When no support rod is fitted to a heating magnetic stirrer, this plug closes the rod's hole at the rear of the deck and keeps spills and dirt out of the thread. The hole is upright and blind, M10 × 1.5, threaded 13 mm deep from the flat top of a round boss that is 14 mm across and stands 2.2 mm above the deck. Lab staff, often in gloves, take the plug out by hand against about 80 N mm and put it back later; the housing round it may reach 90 °C and is wiped with water or ethanol, and we need 15,000 plugs a year.

Polypropylene stands ethanol and 90 °C, where ABS would be close to softening. At 15,000 a year it is injection-moulded, with the thread formed in the tool.

The threaded shank is 10.5 mm long, which gives seven turns and ends 2.5 mm short of the hole's last thread. The head therefore always seats on the boss first and closes the hole. A 0.8 mm chamfer leads the thread in.

The head is 14.5 mm across with 60 ribs, 0.25 mm deep, for gloved fingers. Even between the ribs it measures 14 mm, so it covers the boss. Loosening takes 80 / 14.5 = 5.5 N from each of two fingers.

A solid 10 mm shank would cool slowly and sink, so I core it from below. The bore widens from 5.5 to 6.1 mm towards its open end, so the core draws out. It leaves about 2 mm of wall at the thread's crests and 2.2 mm of head above it.

CAD program (build123d, mm):

```python
"""Rod plug."""

from math import cos, radians, sin, tan
from build123d import *

DRAFT = 1.5
ROD_M = 10
PLUG_D, PLUG_H, PLUG_L, PLUG_RIBS = 14.5, 3.2, 10.5, 60
ON_FLOOR, HANGING = (Align.CENTER, Align.CENTER, Align.MIN), (Align.CENTER, Align.CENTER, Align.MAX)


def taper(d, h, draft=DRAFT):
    """A boss or pin, d across at z = 0, that widens toward z = h."""
    with BuildPart() as part:
        with BuildSketch(Plane.XZ):
            Polygon((0, 0), (d / 2, 0), (d / 2 + abs(h) * tan(radians(draft)), h), (0, h), align=None)
        revolve(axis=Axis.Z)
    return part.part


with BuildPart() as plug:
    with BuildSketch():
        flutes = [(PLUG_D / 2 - 0.25 * (k % 2), radians(180 * k / PLUG_RIBS)) for k in range(2 * PLUG_RIBS)]
        Polygon(*[(r * cos(a), r * sin(a)) for r, a in flutes], align=None)
    extrude(amount=PLUG_H - 0.4)
    with Locations((0, 0, PLUG_H - 0.4)):
        Cone(PLUG_D / 2 - 0.3, PLUG_D / 2 - 0.8, 0.4, align=ON_FLOOR)
    Cylinder(ROD_M / 2, PLUG_L, align=HANGING)  # M10
    chamfer(plug.edges().sort_by(Axis.Z)[0], 0.8)
    with Locations((0, 0, 1)):
        add(taper(5.5, -PLUG_L - 1), mode=Mode.SUBTRACT)
    fillet(plug.edges().filter_by(GeomType.CIRCLE).sort_by(SortBy.RADIUS)[0], 1)

result = plug.part
```
